Each of a robot's fourteen joints needs a holder for its encoder reader, between brake and drive board; that makes 840 a year. Depths run rearward from the brake's rear boss, which is 40 mm across and 1.5 mm high on a 52 mm body. Angles are seen from the output.

- Reader: 39.9 mm disc, 1 mm thick, back at 7.8 mm. Its 6.6 x 3.4 mm plug points rearward, 17.2 mm off the axis at 90°, and must fix the reader's angle.
- Bearing for the code disc: 20 x 27 x 4 mm, front at 7.9 mm.
- M2.5 screws on a 45 mm circle: at 30, 130 and 230° through to the joint's housing; at 60, 180 and 300° for the board, entering 6.4 mm.
- Five motor and brake leads pass at 0°, 24 mm off the axis.
- The board's live legs end at 15.6 mm.

The reading gap is 0.4 mm.

A 0.4 mm reading gap wants the reader's seat and the bearing's seat cut in one clamping, so this is a turned 6061 cup with a little milling.

It is 52 mm outside and 14 mm long. Its 40 mm bore slips over the brake's boss and centres the reader. The floor at 7.8 mm carries the reader, and a 27 mm seat in that floor takes the bearing, which is bonded in against a 0.6 mm lip.

The plug stands in an 8.2 x 5 mm slot with round ends. The plug's corners touch those ends after about 0.13 mm, and that sets the angle.

The back face lies at 12.5 mm. The carrier's own screw heads are sunk 2.5 mm, flush, so the full 3.1 mm of air stays under the live legs. The board's threads are blind and 7.5 mm deep. An 8 mm notch, cut in to a radius of 21 mm, passes the leads and leaves 1 mm of wall to the bore.

The model, in build123d:

```python
"""Reader carrier. z = 0 is the rear end of the brake's boss, and z runs toward the output, so what lies at a depth behind the brake has a negative z."""

import math
from dataclasses import dataclass
from build123d import *

CLEAR = {2.5: 2.9, 3: 3.4, 4: 4.5, 5: 5.5, 6: 6.6, 8: 9, 10: 11}
SINK = {2.5: 5, 3: 6, 4: 7.5, 5: 9, 6: 11}
PITCH = {2: 0.4, 2.5: 0.45, 3: 0.5, 4: 0.7, 5: 0.8, 6: 1, 8: 1.25}
TAP_DRILL = {2.5: 2.05, 3: 2.5, 4: 3.3, 5: 4.2, 6: 5, 8: 6.8}
LEAD_IN = 0.4  # chamfer on pilots and seats
BOND = 0.02
BRAKE_REBATE = 1.5
STACK_D = 52
STACK_PCD = 45
CARRIER_ANGLES = (30, 130, 230)
BOARD_ANGLES = (60, 180, 300)
MOTOR_DISC_T = 3
OUTPUT_DISC_T = 1.5
DISC_GAP = 0.5
READ_GAP = 0.4
CHIP_H = 0.9
READER_T = 1
ENCODER_BEARING = (20, 27, 4)
CARRIER_BORE = 40
CARRIER_LIP = 0.6
CARRIER_SINK = 2.5
HEADER_AT = (0, 17.2)
HEADER_WINDOW = (8.2, 5)
NOSE_END = DISC_GAP + MOTOR_DISC_T  # this and the next four are depths behind the brake
TRACK_FACE = NOSE_END + DISC_GAP + OUTPUT_DISC_T
READER_SEAT = TRACK_FACE + READ_GAP + CHIP_H + READER_T
BEARING_FRONT = READER_SEAT + 0.1
CARRIER_BACK = BEARING_FRONT + ENCODER_BEARING[2] + CARRIER_LIP
LEAD_NOTCH = 8
CARRIER_NOTCH_R = 25


def polar(r, angle, z=0):
    return (r * math.cos(math.radians(angle)), r * math.sin(math.radians(angle)), z)


def broken(corners):
    """An outline (r, z) in which a corner (r, z, c) is chamfered by c."""
    out = []
    for k, (r, z, *c) in enumerate(corners):
        for other in (corners[k - 1], corners[(k + 1) % len(corners)]) if c else ():
            run = math.dist(other[:2], (r, z))
            out.append((r + (other[0] - r) * c[0] / run, z + (other[1] - z) * c[0] / run))
        out += [] if c else [(r, z)]
    return out


def half_section(corners, at=Plane.XY):
    """The sketch that is revolved about the z of that plane."""
    return at * Face(Wire.make_polygon([(r, 0, z) for r, z in broken(corners)]))


@dataclass(frozen=True)
class Holes:
    """Holes that start in a plane and run against its z. kind: drill, flat (a counterbore), ream, tap, or sunk (drilled and countersunk)."""
    at: Plane
    spots: list
    d: float
    depth: float
    kind: str = "drill"
    through: bool = True
    head: float = 0

    @property
    def drilled(self):
        """A blind hole is drilled deeper than it is tapped or reamed."""
        return self.depth + (0 if self.through else 3 * PITCH[self.d] if self.kind == "tap" else 0.6 if self.kind == "ream" else 0)

    @property
    def core(self):
        return TAP_DRILL[self.d] if self.kind == "tap" else round(self.d - 0.2, 1) if self.kind == "ream" else self.d

    def section(self):
        r, top = self.d / 2, [(0, 0), (self.d / 2, 0)]
        if self.kind == "sunk":
            top = [(0, 0.5), (self.head / 2 + 0.5, 0.5), (r, r - self.head / 2)]
        step = [(self.core / 2, -self.depth), (self.core / 2, -self.drilled)] if self.drilled > self.depth else []
        return [*top, (r, -self.depth), *step, (0, -self.drilled)]

    def threads(self):
        ends = lambda x, y, z: [round(v, 3) for v in self.at.from_local_coords((x, y, z))]
        return [{"male": False, "d": self.d, "pitch": PITCH[self.d], "from": ends(x, y, 0), "to": ends(x, y, -self.depth)} for x, y in self.spots if self.kind == "tap"]


def cutters(holes):
    """What these holes take away."""
    return [h.at.location * Pos(x, y) * Solid.revolve(half_section(h.section()), 360, Axis.Z) for h in holes for x, y in h.spots]


def circle(pcd, angles):
    return [polar(pcd / 2, a)[:2] for a in angles]


def upward(z):
    return Plane.XY.offset(z)


def downward(z):
    """A face that looks down. Its y is the piece's -y."""
    return Plane((0, 0, z), x_dir=(1, 0, 0), z_dir=(0, 0, -1))


def carrier_outline():
    """From the brake's back. Its bore sits on the brake's rebate and centres the reader; its floor holds the bearing of the output's code disc."""
    c, bore, seat, lip = LEAD_IN, CARRIER_BORE / 2, ENCODER_BEARING[1] / 2, CARRIER_LIP - CARRIER_BACK
    return [(seat - 1, -CARRIER_BACK), (STACK_D / 2, -CARRIER_BACK, c), (STACK_D / 2, BRAKE_REBATE, c), (bore, BRAKE_REBATE, c), (bore, -READER_SEAT),
            (seat + BOND / 2, -READER_SEAT, c), (seat + BOND / 2, lip), (seat - 1, lip)]


def carrier_holes():
    """For its own screws, whose heads are sunk because the board's live terminals stand over them, and for the board's."""
    back, (own, board) = downward(-CARRIER_BACK), (circle(STACK_PCD, [-a for a in angles]) for angles in (CARRIER_ANGLES, BOARD_ANGLES))
    return [Holes(back, own, CLEAR[2.5], CARRIER_BACK + BRAKE_REBATE), Holes(back, own, SINK[2.5], CARRIER_SINK, "flat", False), Holes(back, board, 2.5, 7.5, "tap", False)]


def lead_notch(r, z):
    with BuildSketch(upward(z)) as notch:
        SlotCenterPoint((STACK_D / 2 + 1, 0), (r, 0), LEAD_NOTCH)
    return notch.sketch


UP = (0, 0, 1)


def heading(frame, v=UP):
    return [round(c, 6) for c in ((frame * Pos(*v)).position - frame.position).normalized()]


def step(names, frame, way=UP, travel=30):
    return {"put": names, "from": heading(frame, way), "travel": travel}


with BuildPart() as carrier:
    revolve(half_section(carrier_outline()), Axis.Z)
    add(cutters(carrier_holes()), mode=Mode.SUBTRACT)
    extrude(lead_notch(CARRIER_NOTCH_R, -CARRIER_BACK), CARRIER_BACK + BRAKE_REBATE, mode=Mode.SUBTRACT)
    with BuildSketch(upward(-CARRIER_BACK)):
        with Locations(HEADER_AT):
            SlotOverall(*HEADER_WINDOW)
    extrude(amount=CARRIER_BACK - READER_SEAT, mode=Mode.SUBTRACT)

result = carrier.part
```
